Spray liquid must not get into the open ends of the cross tubes in a sprayer's frame, where it would rust the tubes from inside. Design the closure.

The tubes are 40 mm square, with a 2 mm wall and 2 mm outer corner radii, of mild steel. They are sawn square, and the frame is welded and then powder coated. Four ends per machine need closing, 1,200 a year. The closure carries no load, but people brush past it, so nothing sharp may stand out. Beyond the tube's end there is 18 mm of free room. It has to stay tight for the life of the machine, through washing and vibration.

A plastic plug would be loose after a few seasons and can't go through the powder oven, so I close the end with steel and weld it all round.

The cap is a flat plate, 38 by 38 mm, laid on the sawn end. It is 1 mm smaller than the tube on every side. It therefore covers half of the 2 mm wall, and the other half is a ledge for the weld bead, which stays within the tube's outline. A plate of the full 40 mm would leave the bead standing proud and would need grinding.

At 2 mm it is as thick as the tube's wall, so both edges melt alike. The corners have a 2 mm radius, like the tube's.

It is laser-cut from S235 and tumbled, which takes off the burr and the sharp edge before coating.

The part in CadQuery (millimetres):

```python
"""Frame cap."""

import cadquery as cq

TUBE = 40
CAP_T = 2

result = (
    cq.Workplane("XY")
    .rect(TUBE - 2, TUBE - 2)
    .extrude(CAP_T)
    .edges("|Z")
    .fillet(2)
)
```
